A drone presses a small carriage under a bridge deck, where it rolls and taps the concrete; this part holds the carriage together. From the tilt axis below it (x across, y along, z up), it slides 30 mm on four 5 mm posts at x = ±52, y = ±63. Each post runs in two linear bushes, 10 mm outside and 15 mm long, between z = 93.5 and 130. Four 16 mm gear motors drive axles at y = ±80, z = 139, out through the sides, with wheels beyond x = ±90. Four strikers at x = ±16 and ±48, y = 0, run in plain bushes for 10 mm seats at z = 158.5 to 165.5. Their springs always push up on the part with 13 N each. A 6 mm cam shaft at y = 24, z = 136 must go in with its cams already on. The strikers' springs stand on a bar 22 mm wide, which is screwed between the sides at z = 92 and stops under ledges at z = 100. The cam shaft's 25 mm gear motor sits inside the left wall at y = 42.2, z = 93.5. An 11 mm spring round each post pushes up at z = 92. A circuit board of 124 × 37 mm lies at z = 112 on four screw bosses at x = ±57, y = -49.5 and -21.5. A 10 mm tube for the odometer leaves the right wall at y = 20, z = 106. The tyres touch concrete at z = 194. Ten a year, in dust.

Posts, axles, strikers and cam shaft all have to stay true to each other, so I make one sintered PA12 frame and not a bolted box. Two 3 mm side walls carry the axles, and windows lighten them.

The strikers' springs never let go, and nylon creeps. The bridge over the strikers is therefore a closed box on a web 36 mm deep, with 2.5 mm walls, except the slanting one, which is 1.6 mm thick. Under 4 × 13 = 52 N the web alone would bow up about 0.1 mm over the 128 mm between the walls at first, and 0.2 to 0.3 mm once the nylon has crept. The box is about twice as stiff, and halves that. Holes of 4 mm let the powder out of each cell.

The finished cam shaft drops in through slanting slots in both walls, which separate bearing housings then bridge.

The striker bushes' seats are printed at 9.5 mm and reamed to 10 mm in a jig. Printed at 9.98 mm, they would leave the reamer only 0.02 mm, which is lost in the scatter of a sintered bore. The linear bushes get 10.4 mm bores instead and are bonded while the carriage stands on its own posts, which lines them up.

The part in CadQuery (millimetres):

```python
"""Carriage frame."""

import math

import cadquery as cq

TUBE_D = 10
BOND = 0.4  # play of a printed socket or pilot
PRINT_STOCK = 0.5  # a bore that is reamed is printed this much under its size
RELIEF, RELIEF_W = 0.6, 1  # the groove at a seat's shoulder in which the reamer ends: over the bore, wide
LEAD = 0.4  # lead-in of bores and shafts
M3_CLEAR, PILOT, PILOT_DEPTH = 3.4, 2.3, 9
SMALL_BEARING = (6, 13, 5)
SHAFT_D = SMALL_BEARING[0]
BUSH = (8.1, 10, 7)  # polymer plain bearing for an 8 mm stem, as pressed into a 10 H7 seat
BALL_BUSH = (5.02, 10, 15)  # LM5UU
SPRING_POSTS = (52, 63)
POST_D = 5
POST_SEAT = 42
POST_TOP = 130
TRAVEL = 30
SLEEVE_D, SLEEVE_SEAT, SLEEVE_FLOOR = 15, 92, 93.5
WALL_IN, WALL_OUT, AXLE_Y, AXLE_Z = 64, 67, 80, 139
HOUSING_SCREWS = 13
HOUSING_PILOT = 16
GEARMOTOR_SCREWS = 5.5
BOARD_Y = -35.5
BOARD_Z = 112
BOARD_HOLES = (57, 14)
PISTON_X = (-48, -16, 16, 48)
FLIGHT = 14
CAM_Y = 24
CAM_Z = 136
CAM_START = 7.5
CAM_SLOT = 35
CAM_SPIGOT = (17, 6.5)
TAPPET_Z = CAM_Z - CAM_START
STEM_D = 8
COLLAR_TOP = TAPPET_Z + 2.5
TAPPET_BUFFER_T, BUFFER_T, GUIDE_D, GUIDE_BORE, RETURN_BORE = 3, 6, 17, 13.6, 10.6
RETURN_SEAT, GUIDE_BUSH, BRIDGE_Z = 157, 158.5, 172
BRIDGE_Y, BRIDGE_T, BRIDGE_WEB, BRIDGE_BOX = (-10.5, 8), 2.5, 36, 22  # front and back; wall, the slanting one measured upright; depths of its web and of its closed box
POWDER_D, POWDER_X, POWDER_Z = 4, (-60, -32, 0, 32, 60), 155  # a hole empties and drains each cell of the box
BAR_LOW = 84
BAR_END = 100
BAR_TOP = 102
BAR_W = 22
BAR_SCREW_Y = 7.5
BAR_SCREW_Z = 92
MODULE = 1
GEAR_TEETH = 62
PINION_TEETH = 30
MESH_PLAY = 0.2
DRIVE_LEAN = 4 * 360 / GEAR_TEETH
DRIVE_SCREWS = 8.5
OUTRIGGER_Y = 20
OUTRIGGER_Z = 106
SUSPENSION_SPRING = (0.9, 11, 14, 59, SLEEVE_SEAT - POST_SEAT)
X, Y, Z = cq.Vector(1, 0, 0), cq.Vector(0, 1, 0), cq.Vector(0, 0, 1)


def corners(x, y):
    return [(-x, -y), (x, -y), (x, y), (-x, y)]


def peg(at, way, d, length):
    """A cylinder that starts at a point and runs along a direction."""
    return cq.Workplane(cq.Plane(at, normal=way)).circle(d / 2).extrude(length)


def seat(mouth, way, d, depth, stock=0):
    """A bore with a lead-in at its mouth; stock is left in it for the reamer."""
    r = (d - stock) / 2
    bore = (
        cq.Workplane("XZ")
        .polyline([(0, 0), (d / 2 + LEAD, 0), (r, LEAD + stock / 2), (r, depth), (0, depth)])
        .close()
        .revolve(360, (0, 0), (0, 1))
    )
    return cq.Workplane(obj=bore.val().moved(cq.Location(cq.Plane(mouth, normal=way))))


def block(x0, x1, y0, y1, z0, z1):
    middle = ((x0 + x1) / 2, (y0 + y1) / 2, (z0 + z1) / 2)
    return cq.Workplane("XY", origin=middle).box(abs(x1 - x0), abs(y1 - y0), abs(z1 - z0))


def panel(points, radius, thickness):
    """A plate with rounded corners on the inside of the wall."""
    outline = cq.Sketch().polygon(points + points[:1]).vertices().fillet(radius)
    return cq.Workplane("YZ", origin=(WALL_IN, 0, 0)).placeSketch(outline).extrude(thickness)


slot, lean = math.radians(CAM_SLOT), math.radians(DRIVE_LEAN)
SLOT_WAY = cq.Vector(0, math.sin(slot), math.cos(slot))
SLOT_ACROSS = cq.Vector(0, math.cos(slot), -math.sin(slot))
DRIVE_WAY = cq.Vector(0, math.sin(lean), -math.cos(lean))
DRIVE_AT = cq.Vector(-WALL_IN, CAM_Y, CAM_Z) + DRIVE_WAY * (MODULE * (GEAR_TEETH + PINION_TEETH) / 2 + MESH_PLAY)
stock = PRINT_STOCK

px, py = SPRING_POSTS
skirt, wall = POST_SEAT + TRAVEL, WALL_OUT - WALL_IN
half = [(68, BAR_LOW - 2), (AXLE_Y + 14, 122), (AXLE_Y + 14, 171), (78, 171), (70, 159), (44, 159), (12, BRIDGE_Z)]

# one side wall with all that it carries, then its mirror image
frame = panel(half + [(-y, z) for y, z in half[::-1]], 4, wall)
for window in (
    [(-58, 117), (-16, 117), (-16, 162), (-42, 151), (-58, 151)],
    [(-9, 108), (6, 108), (6, 160), (-9, 160)],
    [(44, 110), (58, 110), (58, 151), (44, 151)],
    [(-58, 89), (-16, 89), (-16, 101), (-58, 101)],
):
    frame = frame.cut(panel(window, 4, wall))

# seat of a cam housing, which bridges the slot
axis = cq.Vector(WALL_OUT, CAM_Y, CAM_Z)
for k in (-1, 1):
    screw = axis + SLOT_ACROSS * (k * HOUSING_SCREWS)
    frame = frame.union(peg(screw, -X, 7, PILOT_DEPTH)).cut(peg(screw, -X, PILOT, PILOT_DEPTH))
frame = frame.cut(seat(axis, -X, CAM_SPIGOT[0] + BOND, wall))
frame = frame.cut(
    cq.Workplane(cq.Plane(axis, SLOT_WAY, -X)).center(20, 0).rect(40, SHAFT_D + 2 * BOND).extrude(wall)
)

# ledges for the spring bar, and the shelf of the board
for end in (-1, 1):
    frame = frame.union(block(WALL_IN - 1, WALL_IN, end * 6, end * BAR_W / 2, BAR_END, BAR_TOP))
frame = frame.union(block(20, WALL_IN, -py, -17, BOARD_Z - 7, BOARD_Z - 5.4))
for end in (-1, 1):
    frame = frame.cut(peg((WALL_IN, end * BAR_SCREW_Y, BAR_SCREW_Z), X, M3_CLEAR, wall))
    frame = frame.union(block(20, WALL_IN, end * py - 0.9, end * py + 0.9, 107 - 21, 107 + 21))
    frame = frame.union(peg((WALL_IN, end * AXLE_Y, AXLE_Z), X, HOUSING_PILOT, wall + 1))
    frame = frame.cut(peg((WALL_IN, end * AXLE_Y, AXLE_Z), X, 6 + BOND, wall + 1))
    for k in (-1, 1):
        frame = frame.cut(peg((WALL_IN, end * AXLE_Y + k * GEARMOTOR_SCREWS, AXLE_Z), X, 2 + BOND, wall + 1))
        screw = (WALL_OUT, end * AXLE_Y, AXLE_Z + k * HOUSING_SCREWS)
        frame = frame.union(peg(screw, -X, 7, PILOT_DEPTH)).cut(peg(screw, -X, PILOT, PILOT_DEPTH))
frame = frame.cut(block(34 - 5.5, 34 + 5.5, -py - 2, py + 2, 95 - 6.5, 95 + 6.5).edges("|Y").fillet(3))
frame = frame.mirror("YZ", union=True)

for end in (-1, 1):
    for z in (86, 123):
        frame = frame.union(block(-20, 20, end * py - 1.5, end * py + 1.5, z, z + 5))
for x, y in corners(px, py):
    frame = (
        frame.union(peg((x, y, skirt), Z, SLEEVE_D, POST_TOP - skirt))
        .cut(peg((x, y, skirt), Z, POST_D + 2, POST_TOP))
        .cut(peg((x, y, skirt), Z, SUSPENSION_SPRING[1] + 1, SLEEVE_SEAT - skirt))
        .cut(seat((x, y, POST_TOP), -Z, BALL_BUSH[1] + BOND, POST_TOP - SLEEVE_FLOOR))
    )
for x, y in corners(*BOARD_HOLES):
    screw = (x, y + BOARD_Y, BOARD_Z)
    frame = frame.union(peg(screw, -Z, 7, PILOT_DEPTH)).cut(peg(screw, -Z, PILOT, PILOT_DEPTH))

# bridge with the strikers' guides: a box on a deep web, since their springs always push up on it
front, back = BRIDGE_Y
web, under, low = front + BRIDGE_T, BRIDGE_Z - BRIDGE_T, BRIDGE_Z - BRIDGE_BOX
frame = (
    frame.union(block(-WALL_IN, WALL_IN, front, back, under, BRIDGE_Z))
    .union(block(-WALL_IN, WALL_IN, front, web, BRIDGE_Z - BRIDGE_WEB, BRIDGE_Z))
    .union(
        cq.Workplane("YZ")
        .polyline([(web, low), (back, under), (back, BRIDGE_Z), (web, low + BRIDGE_T)])
        .close()
        .extrude(WALL_IN, both=True)
    )
)
for x in POWDER_X:
    frame = frame.cut(peg((x, front, POWDER_Z), Y, POWDER_D, BRIDGE_T))
for x in PISTON_X:
    foot, bush_top = TAPPET_Z + TAPPET_BUFFER_T, GUIDE_BUSH + BUSH[2]
    frame = (
        frame.union(peg((x, 0, foot), Z, GUIDE_D, BRIDGE_Z - foot))
        .cut(seat((x, 0, foot), Z, GUIDE_BORE, COLLAR_TOP + FLIGHT + BUFFER_T - foot))
        .cut(peg((x, 0, TAPPET_Z), Z, RETURN_BORE, RETURN_SEAT - TAPPET_Z))
        .cut(peg((x, 0, TAPPET_Z), Z, STEM_D + 0.8, BRIDGE_Z))
        .cut(seat((x, 0, BRIDGE_Z), -Z, BUSH[1] + RELIEF, BRIDGE_Z - bush_top))
        # a reamed seat with a groove at its shoulder, so that a ring goes right home
        .cut(seat((x, 0, bush_top), -Z, BUSH[1], BUSH[2], stock))
        .cut(peg((x, 0, GUIDE_BUSH), Z, BUSH[1] + RELIEF, RELIEF_W))
    )

drive = cq.Plane(DRIVE_AT, -DRIVE_WAY, -X)
frame = frame.cut(cq.Workplane(drive).circle((7 + BOND) / 2).extrude(wall))
frame = frame.cut(
    cq.Workplane(drive).pushPoints([(0, -DRIVE_SCREWS), (0, DRIVE_SCREWS)]).circle(M3_CLEAR / 2).extrude(wall)
)
frame = frame.union(peg((WALL_OUT, OUTRIGGER_Y, OUTRIGGER_Z), X, TUBE_D + 5, 20))
frame = frame.cut(seat((WALL_OUT + 20, OUTRIGGER_Y, OUTRIGGER_Z), -X, TUBE_D + BOND, 20))

result = frame
```
